- Removable cover for the end of a machine cabinet. The drive belt is changed through this opening, so one person must be able to take the panel off without tools.
- Datum: middle of its lower edge, in its outside face.
- It stands on two ledges, 265 mm either side of the middle. Each has a 12 mm high lip, 3 mm in front of the panel; the top is tilted out and the panel lifted off.
- Two latches, 215 mm either side and 685 mm up: bodies 24 x 70 mm, front plates 28 x 76 mm.
- Room: the next panels begin 352 mm either side, a casting lies 795 mm up, and the frame is 22 mm behind the outside face.
- Frame posts 60 mm wide stand behind both sides, centred 350 mm from the middle.
- The mains cable, 18 mm thick, hangs loose 13 mm in front of the panel, near its middle. It is drawn aside before the panel is tilted.
- A guard switch's tongue is fixed to its back, on two M4 studs that are welded on before coating: 100.5 and 130.5 mm left of the middle, seen from outside, and 717 mm up. The model doesn't have these studs yet.
- Indoors, with splashes of slurry. 40 a year.

A shallow pan of 1.5 mm DC01 is light and stiff enough for a cover that carries only its latches and a switch's tongue. It is laser-cut, folded on four sides and powder-coated against splashes. It weighs about 7 kg, (0.55 m² of face + 0.055 m² of edges) x 1.5 mm x 7.85, so one person can lift it off, once the mains cable is drawn aside.

- **Size:** 696 x 792 mm. This leaves 4 mm to the panel on each side and 3 mm under the casting. Each side edge ends over a frame post and overlaps it by 28 mm, so there is no open view into the drives.
- **Folded edges:** 20 mm deep. They stiffen the thin sheet and stop 2 mm short of the frame, so the panel rests on its ledges and latches only.
- **Latch openings:** 24.6 x 70.6 mm, 0.3 mm wider than the body on every side. The powder coat takes 0.06 to 0.1 mm of this and the laser's tolerance about 0.1 mm, so at least 0.1 mm is left. With only 0.1 mm on every side, the coat would leave 0.04 mm at most, less than the laser's tolerance, and the body might not go in. The latch's front plate covers the cut edge: it overlaps the opening by 1.7 mm at the sides and 2.7 mm above and below.

The part in build123d (millimetres):

```python
"""End panel."""

from math import acos, sin, tan
from build123d import *

CUT = Mode.SUBTRACT


def grid_of(xs, ys, at=Location()):
    return [at * Pos(x, y, 0) for x in xs for y in ys]


def pair(half, middle=0):
    return middle - half, middle + half


PANEL_Z, PANEL_TOP, PANEL_T, PANEL_DEEP, PANEL_GAP = 105, 897, 1.5, 20, 4
SEAM_LEFT = -394
SEAM_RIGHT = 736
SEAM_END = 350
SERVICE_X = (SEAM_LEFT + SEAM_RIGHT) / 2
END_PANEL_W = 2 * SEAM_END - PANEL_GAP
SERVICE = {"front": (SERVICE_X, 357, 292), "right": (0, 215, 265), "rear": (-SERVICE_X, 357, 292)}  # middle; from there to latches and rests
LATCH_Z = 790
LATCH_CUT = (24, 70)


def outline(points):
    """A face from corners (x, y) or (x, y, radius)."""
    corners = []
    for before, here, after in zip([points[-1], *points[:-1]], points, [*points[1:], points[0]]):
        p = Vector(*here[:2])
        if len(here) < 3 or not here[2]:
            corners.append((p,))
            continue
        a, b = (Vector(*before[:2]) - p).normalized(), (Vector(*after[:2]) - p).normalized()
        half = acos(a.dot(b)) / 2
        corners.append((p + a * here[2] / tan(half), p + (a + b).normalized() * here[2] * (1 / sin(half) - 1), p + b * here[2] / tan(half)))
    edges = []
    for corner, after in zip(corners, [*corners[1:], corners[0]]):
        if len(corner) == 3:
            edges.append(Edge.make_three_point_arc(*corner))
        if (after[0] - corner[-1]).length > 1e-6:
            edges.append(Edge.make_line(corner[-1], after[0]))
    return Face(Wire(edges))


def rectangle(xs, ys, r=0):
    return outline([(xs[0], ys[0], r), (xs[1], ys[0], r), (xs[1], ys[1], r), (xs[0], ys[1], r)])


def inward(before, here, after, by):
    """The corner of a line that runs parallel to the given one, on its left."""
    normals = [Vector(p[1] - q[1], q[0] - p[0]).normalized() for p, q in ((before, here), (here, after)) if p and q]
    shift = (normals[0] + normals[-1]) * (by / (1 + normals[0].dot(normals[-1])))
    return here[0] + shift.X, here[1] + shift.Y


def folded(points, t, r=None):
    """The section of a sheet that lies left of the line through the points, bent with inside radius r (one thickness if not given)."""
    near, far, r = [], [], r or t
    for before, here, after in zip([None, *points[:-1]], points, [*points[1:], None]):
        radii = (0, 0)
        if before and after:
            left = (here[0] - before[0]) * (after[1] - here[1]) > (here[1] - before[1]) * (after[0] - here[0])
            radii = (r + t, r) if left else (r, r + t)
        near.append((*here, radii[0]))
        far.append((*inward(before, here, after, t), radii[1]))
    return outline(near + far[::-1])


def pad(sketch, start, end, plane=Plane.XY, mode=Mode.ADD):
    """Extrudes a sketch between two offsets of its plane."""
    add(extrude(plane.offset(start) * sketch, end - start, dir=plane.z_dir, mode=Mode.PRIVATE), mode=mode)


def block(xs, ys, zs, r=0, mode=Mode.ADD):
    pad(rectangle(xs, ys, r), *zs, mode=mode)


def pan(corners, depth, t):
    """A sheet with its face on z = 0 and every edge folded down; the corners give its outside."""
    flat = [inward(a, b, c, 2 * t) for a, b, c in zip([corners[-1], *corners[:-1]], corners, [*corners[1:], corners[0]])]
    pad(outline(flat), -t, 0)
    for a, b in zip(flat, [*flat[1:], flat[0]]):
        run = Vector(*a) - Vector(*b)
        pad(folded([(2 * t, -depth), (2 * t, 0), (-t, 0)], t), t / 2, run.length - t / 2, Plane((*b, 0), x_dir=(-run.Y, run.X, 0), z_dir=run))


def flat_panel(wide):
    pan([(-wide / 2, 0), (wide / 2, 0), (wide / 2, PANEL_TOP - PANEL_Z), (-wide / 2, PANEL_TOP - PANEL_Z)], PANEL_DEEP, PANEL_T)


side = "right"
wide = END_PANEL_W

with BuildPart() as panel:
    flat_panel(wide)
    with Locations(*grid_of(pair(SERVICE[side][1]), (LATCH_Z - PANEL_Z,))):
        block(*(pair(size / 2 + 0.3) for size in LATCH_CUT), (-PANEL_T, 0), mode=CUT)  # with room for the powder coat and the laser's tolerance

result = panel.part
```
